- The lid of a classroom robot's body, 60 x 90 mm outside. The battery holder hangs under it, and it comes off whenever cells are changed.
- Positions: x from the centreline, y from the front edge.
- It closes on two side walls, 3 mm thick, with outer faces at x ±30. Their tabs, 12.8 mm wide, stand at y 19.3, 45 and 70.7; M2 nuts inside them wait at x ±28.1, y 6.4 and 83.6.
- Front and rear walls, also 3 mm: tabs 11.9 mm wide at x ±12.
- Battery holder, 50 mm wide and 53 mm long: two M2 screws at x ±18.6, y 54.
- Learners add light sensors (5 mm body, M2 screws 14 mm apart), small parts on 3 mm fixings, and a 1.2 N battery pack that replaces the holder, held by a strap up to 12 mm wide.
- A hand may press on it with 50 N.
- Indoor use; 300 a year; a spare must be cheap and need no tooling.

A cheap spare without tooling, flat and full of holes, is a laser-cut part. I use 3 mm MDF, which finishes level with the walls' tabs.

The hand decides the strength. Between the side walls the lid spans 54 mm, so 50 N in the middle gives 50 x 54 / 4 = 675 N mm. A 40 mm strip carries this at 11 MPa, about half of what thin MDF bears. I keep the centreline free of holes, because the bending is greatest there.

The add-on holes therefore lie in two equal groups, left and right. Each has a 5 mm sensor hole between two 2.2 mm ones, a row of three 3 mm holes at 5 mm pitch, and a 13 x 3 mm strap slot. The row and the slot lie over the battery holder, so they serve only when it is off.

The joints have 0.2 mm of play, so the lid lifts off by hand once its four screws are out.

CAD program (FreeCAD, mm):

```python
"""Top plate."""

import FreeCAD as App
import Part
from FreeCAD import Vector

SHEET = 3
WIDTH = 60
LENGTH = 90
PLAY = 0.2  # of each finger in its gap
FINGER_X = WIDTH / 5
FINGER_Y = LENGTH / 7
M2_HOLE = 2.2
EDGE_WEB = 0.8  # the least that the beam leaves whole, which sets the box screws 0.4 in from the middle of the side plates
EDGE_SCREW_X = WIDTH / 2 - EDGE_WEB - M2_HOLE / 2
LID_SCREW_Y = (FINGER_Y / 2, LENGTH - FINGER_Y / 2)
LIGHT_X, LIGHT_Y, LIGHT_D, LIGHT_SCREW_PITCH = 15.5, 20, 5, 14
ROW_X, ROW_Y, ROW_D, ROW_PITCH = 14, 31, 3, 5
TIE_X, TIE_Y, TIE_LONG = 15.5, 48, 13
HOLDER_Y, CELL_PITCH = 54, 12.4
CELL_X = [(k - 1.5) * CELL_PITCH for k in range(4)]
HOLDER_SCREW_X = CELL_X[-1]
SIDES = (1, -1)  # left, right


def block(x, y, width, length):
    """A block as thick as the sheet, centred on x, y."""
    return Part.makeBox(width, length, SHEET, Vector(x - width / 2, y - length / 2, 0))


def hole(x, y, diameter):
    """A round hole through the sheet."""
    return Part.makeCylinder(diameter / 2, SHEET, Vector(x, y, 0))


def slot(x, y, long, wide):
    """A round-ended slot through the sheet, along x."""
    r = wide / 2
    dx = long / 2 - r
    a, b = Vector(x - dx, y - r, 0), Vector(x + dx, y - r, 0)
    c, d = Vector(x + dx, y + r, 0), Vector(x - dx, y + r, 0)
    edges = [
        Part.LineSegment(a, b).toShape(),
        Part.Arc(b, Vector(x + long / 2, y, 0), c).toShape(),
        Part.LineSegment(c, d).toShape(),
        Part.Arc(d, Vector(x - long / 2, y, 0), a).toShape(),
    ]
    return Part.Face(Part.Wire(edges)).extrude(Vector(0, 0, SHEET))


def lid_outline():
    """The lid's edge and its four closing screws: x from the centreline, y from the front edge."""
    outline = block(0, LENGTH / 2, WIDTH, LENGTH)
    cuts = []
    for side in SIDES:
        for y in (0, LENGTH):
            cuts.append(block(side * FINGER_X, y, FINGER_X + PLAY / 2, 2 * SHEET))
        for k in (-1, 0, 1):
            y = LENGTH / 2 + k * 2 * FINGER_Y
            cuts.append(block(side * WIDTH / 2, y, 2 * SHEET, FINGER_Y + PLAY / 2))
        for y in LID_SCREW_Y:
            cuts.append(hole(side * EDGE_SCREW_X, y, M2_HOLE))
    return outline.cut(cuts)


cuts = []
for side in SIDES:
    cuts.append(hole(side * LIGHT_X, LIGHT_Y, LIGHT_D))  # seat of a light sensor
    for k in (-0.5, 0.5):
        cuts.append(hole(side * LIGHT_X + k * LIGHT_SCREW_PITCH, LIGHT_Y, M2_HOLE))
    for k in (-1, 0, 1):  # spare holes for add-ons
        cuts.append(hole(side * ROW_X + k * ROW_PITCH, ROW_Y, ROW_D))
    cuts.append(slot(side * TIE_X, TIE_Y, TIE_LONG, SHEET))  # strap of an outside pack, which replaces the cell holder
    cuts.append(hole(side * HOLDER_SCREW_X, HOLDER_Y, M2_HOLE))
plate = lid_outline().cut(cuts)

result = plate
Part.show(result)
```
